In a toy's 24-key touch pad this layer keeps the moving contacts off the fixed ones and joins the layers: above it lie a flexible cover, which has its own adhesive 0.05 mm thick except over the discs, and, at each key, a contact disc 13 mm across and 0.05 mm thick, to be held by its rim; below it lies a flat, rigid board with the fixed contacts. The recess around them is a smooth curve, symmetrical about x = 0, through these points in mm from the middle of its lower edge: (0, 85.1), (16.5, 84.8), (31, 83.3), (40, 78.4), (45, 67.9), (47.6, 52.9), (49.3, 37.4), (50.2, 20.9), (49.2, 8.4), (43, 1.9), (30, 0.3), (15.5, 0.1), (0, 0); the key rows are centred at heights of 73.4 (5 keys, pitch 14.8), 57.9 (6, 15.2), 42.3 (5, 19.6), 26.4 (5, 20.7) and 9.1 (3, 15.8). A touch well under 1.4 N must close a key, damp must stay out, and 50,000 are needed a year.

The thickness is the key's travel, so it should be small. I take polyester film with adhesive on both faces, 0.125 mm thick in all, die-cut in one stroke. It spaces the layers and bonds them without screws or a frame.

Each key gets a round window of 10.6 mm. A 13 mm disc then rests on a rim of film 1.2 mm wide, broken only where the air slots cross it, and its middle is free to dish onto the contacts.

A sealed window would trap air and stiffen the key. A slot 3 mm wide therefore joins the windows of each row, and the air under one key can move to its neighbours. The slots end at the outermost keys and never reach the edge. On the board's side at least 2.9 mm or so of adhesive remains between any window and the outside. Under the cover the discs take 1.2 mm of that, and about 1.7 mm remains at the narrowest place, beside the outer keys of the row at 26.4. This band must be pressed down without a gap all round to keep damp out.

The outline is 0.3 mm smaller than the recess, so that the sheet can be laid in by hand.

The part in build123d (millimetres):

```python
"""Spacer. Adhesive on both sides; a vent joins the keys of each row.
Its y is the height above the middle of the recess's lower edge, plus 60.1; z = 0 lies on the board."""

import math
from build123d import *

PAD = [(0, 145.2), (16.5, 144.9), (31, 143.4), (40, 138.5), (45, 128), (47.6, 113), (49.3, 97.5), (50.2, 81), (49.2, 68.5), (43, 62), (30, 60.4), (15.5, 60.2), (0, 60.1)]
KEY_ROWS = [(133.5, 5, 14.8), (118, 6, 15.2), (102.4, 5, 19.6), (86.5, 5, 20.7), (69.2, 3, 15.8)]
KEYS = [((k - (count - 1) / 2) * pitch, z) for z, count, pitch in KEY_ROWS for k in range(count)]
PAD_PLAY = 0.3
SPACER_T = 0.125
SPACER_HOLE = 10.6
VENT_W = 3
SUBTRACT = Mode.SUBTRACT


def outline(half, inset=0.0):
    """The points of a whole symmetric outline, moved inward by inset."""
    points = [Vector(*p) for p in half + [(-x, z) for x, z in half[-2:0:-1]]]
    moved = []
    for before, p, after in zip(points[-1:] + points[:-1], points, points[1:] + points[:1]):
        u, v = p - before, after - p
        along = (u * v.length**2 + v * u.length**2).normalized()
        moved.append((p.X + inset * along.Y, p.Y - inset * along.X))
    return moved


def knots(points):
    steps = [math.dist(a, b) for a, b in zip(points, points[1:] + points[:1])]
    return [sum(steps[:k]) for k in range(len(steps) + 1)]


def loop(points, spacing):
    return Wire([Edge.make_spline([Vector(*p) for p in points], periodic=True, parameters=spacing)])


def shape(half, inset=0.0, y=0.0):
    """The flat face inside an outline, upright at y."""
    return Face(loop([(x, y, z) for x, z in outline(half, inset)], knots(outline(half))))


def prism(half, inset, y0, y1):
    return Solid.extrude(shape(half, inset, y0), (0, y1 - y0, 0))


def pad_sheet(inset, t):
    """A sheet with the pad's outline, laid flat: the outline's z becomes the sheet's y."""
    return prism(PAD, inset, 0, -t).rotate(Axis.X, -90)


with BuildPart() as spacer:
    add(pad_sheet(PAD_PLAY, SPACER_T))
    with BuildSketch():
        with Locations(*KEYS):
            Circle(SPACER_HOLE / 2)
        for z, count, pitch in KEY_ROWS:
            with Locations((0, z)):
                Rectangle((count - 1) * pitch, VENT_W)
    extrude(amount=SPACER_T, mode=SUBTRACT)

result = spacer.part
```
